Behind the rear door of a reception robot, something must hold the main switch and the hand charger's socket, and give the door two points to screw to. Positions are from the middle of the panel's outer face, at deck level, seen from outside.

- It stands on an aluminium deck with two M4 threads, 22 mm to either side and 15 mm behind the face.
- Rocker switch: snaps into a 19.2 × 13 mm cut-out, in sheet of 0.8 to 2.5 mm; its sloped snaps are 19.7 mm across at 2 mm behind the face, and 20.3 mm at their widest; centre 16 mm left, 18 mm up.
- Charge socket: 8 mm thread with a nut behind; 18 mm right, 18 mm up.
- Door: bears on the face 48 mm to either side, 18 mm up, with M4 screws turned from outside once the inside is closed.
- Pushing in the charger's plug takes about 30 N.
- Yearly need: 600.

The switch decides the sheet: its snaps hold in 0.8 to 2.5 mm, so I use 2 mm steel, thick enough for pressed-in nuts as well. Laser cutting gives all openings in one pass, and one bend makes the foot.

A plug pushed with 30 N at 18 mm bends the root with 540 N mm. Across a width of 112 mm that is about 7 MPa, so no gusset is needed.

The width follows from the door's screws, with 8 mm of sheet beyond each. Their 5.4 mm holes take M4 clinch nuts, because nobody can reach behind once the door goes on. The switch's cut-out is 19.6 mm long, 0.4 mm over its nominal size, and 13 mm high. That suits the snaps, which are 19.7 mm across at the back of 2 mm sheet; at their widest they still overlap the opening by 0.35 mm at each end. The socket's hole is 8.2 mm. The upright is 31 mm high and the foot 23 mm deep, with two 4.5 mm holes.

The part in CadQuery (millimetres):

```python
"""Switch panel."""

import cadquery as cq

SIDES = (1, -1)  # right and left, seen from outside
CLEAR = {2.2: 2.5, 2.9: 3.2, 3: 3.4, 3.5: 3.9, 4: 4.5, 4.2: 4.5, 5: 5.5, 6: 6.6, 8: 8.4}  # clearance holes
DOOR_SCREW_X = 48
SHEET = 2
BEND_R = 2
PLATE = 4
CLINCH_D = {3: 4.2, 4: 5.4, 6: 8.75}
DECK_Z = 149
DECK_TOP = DECK_Z + PLATE
ANGLE_FOOT = 15  # from an angle's upright to the screws in its foot
PANEL_Z = 171
WIDE_FOOT = [(22, ANGLE_FOOT), (-22, ANGLE_FOOT)]
SWITCH_X = 16
JACK_X = -18
SWITCH_CUT_L = 19.2  # cut-out length
SWITCH_CUT_W = 13  # cut-out width


def angle(width, foot, leg):
    """Bent sheet: the foot lies on z = 0 toward +y, the upright stands at y = 0."""
    bend = BEND_R + SHEET
    return (
        cq.Workplane("YZ", origin=(-width / 2, 0, 0))
        .moveTo(bend, 0)
        .lineTo(foot, 0)
        .lineTo(foot, SHEET)
        .lineTo(bend, SHEET)
        .tangentArcPoint((SHEET, bend), relative=False)
        .lineTo(SHEET, leg)
        .lineTo(0, leg)
        .lineTo(0, bend)
        .tangentArcPoint((bend, 0), relative=False)
        .close()
        .extrude(width)
    )


panel = angle(2 * DOOR_SCREW_X + 16, 23, 31)
panel = (
    panel.copyWorkplane(cq.Workplane("XY", origin=(0, 0, SHEET)))
    .pushPoints(WIDE_FOOT)
    .hole(CLEAR[4], SHEET)
)
panel = (
    panel.copyWorkplane(cq.Workplane("XZ"))
    .pushPoints([(s * DOOR_SCREW_X, PANEL_Z - DECK_TOP) for s in SIDES])
    .hole(CLINCH_D[4], SHEET)
    .pushPoints([(-SWITCH_X, PANEL_Z - DECK_TOP)])
    .rect(SWITCH_CUT_L + 0.4, SWITCH_CUT_W)
    .cutBlind(-SHEET)  # rocker switch cut-out
    .pushPoints([(-JACK_X, PANEL_Z - DECK_TOP)])
    .hole(8.2, SHEET)
)

result = panel
```
